- The drop handle that a user lifts and pulls to open a drawer or a bookcase door.
- Datum: the pivot's centre; x along the pivot, y up, z away from the furniture.
- It hangs on a 3 mm steel pin in a forked post 12 across. The fork is 5.4 wide, and its floor is at z -4.
- The post's body reaches 6 below the pivot.
- From 39 below the pivot down there is a moulding behind it, with its face at z -4.5.
- The drawer's lower edge is 54.7 below the pivot, and the handle should end above it.
- Pull: 40 N on a drawer, up to 100 N on the door. It must fall back by its own weight.
- Period look, with leaf ornament, in a dark metal.
- 700 a year, seven to each piece.

Leaf relief at 700 a year is slow to mill, so the handle is cast in brass CC754S, then drilled, tumbled and darkened. The ornament is all on the front. The back is flat at z -3.2, which clears the moulding by at least 1.3.

The eye is 5.0 wide in the 5.4 fork and has a 3.2 hole on the 3 mm pin, so it drops freely. Its radius of 3.2 clears the fork's floor by 0.8. Beside the hole are two walls 1.6 thick: 100 N over 2 x 1.6 x 5 mm² is 6.3 MPa.

The body starts 6.5 below the pivot, just under the post. It spreads into a five-lobed leaf about 35 wide that ends 47.5 below the pivot, which gives the fingers a broad end to hold. The lobes are half-round ribs that stand up to 4 proud.

CAD program (CadQuery, mm):

```python
"""Pendant."""

import cadquery as cq

FIT = 0.2  # play of the eye's hole on the pin
ROSE = 3.5
POST_D = 12
FORK = 5.4
PETALS = ((2.8, -24, 11, 19.5, 0.8, 2.5), (5.2, -27.4, 49, 14.5, 0.8, 4))  # root, lean, length and radii of the pendant's side petals
EYE_R = 3.2
PIVOT_D = 3


def lobe(long, root, tip):
    """A half-round rib along x that swells toward its round end."""
    return (
        cq.Workplane("XY")
        .lineTo(0, root)
        .lineTo(long - tip, tip)
        .radiusArc((long, 0), tip)
        .close()
        .revolve(180, (0, 0), (1, 0))
    )


def pendant_casting():
    """It hangs toward -y from its eye, and spreads into a five-lobed leaf."""
    neck = POST_D / 2 + 0.5
    pendant = (
        cq.Workplane("XY")
        .moveTo(0, -neck)
        .lineTo(5, -neck)
        .lineTo(5, -14)
        .radiusArc((10, -29), -26)
        .radiusArc((14, -28.5), 6)
        .radiusArc((12, -39.5), 5.7)
        .lineTo(9, -38)
        .radiusArc((4, -43.5), 4.5)
        .radiusArc((0, -47.5), 8)
        .close()
        .extrude(-EYE_R)
        .mirror("YZ", union=True)
    )
    pendant = pendant.union(
        lobe(38.5, 1.7, 3).rotate((0, 0, 0), (0, 0, 1), -90).translate((0, -neck - 0.5, 0))
    )
    for way in (-1, 1):
        for x, y, turn, long, root, tip in PETALS:
            petal = lobe(long, root, tip).rotate((0, 0, 0), (0, 0, 1), -90 + way * turn)
            pendant = pendant.union(petal.translate((way * x, y, 0)))
    eye = (
        cq.Workplane("YZ")
        .circle(EYE_R)
        .extrude(FORK / 2 - 0.2, both=True)
        .union(
            cq.Workplane("YZ")
            .center(-(neck + 2) / 2, 0)
            .rect(neck + 2, 2 * EYE_R - 1)
            .extrude(FORK / 2 - 0.2, both=True)
        )
    )
    return pendant.union(eye)


casting = pendant_casting()
d = PIVOT_D + FIT

result = casting.cut(cq.Workplane("YZ").circle(d / 2).extrude(ROSE, both=True))
```
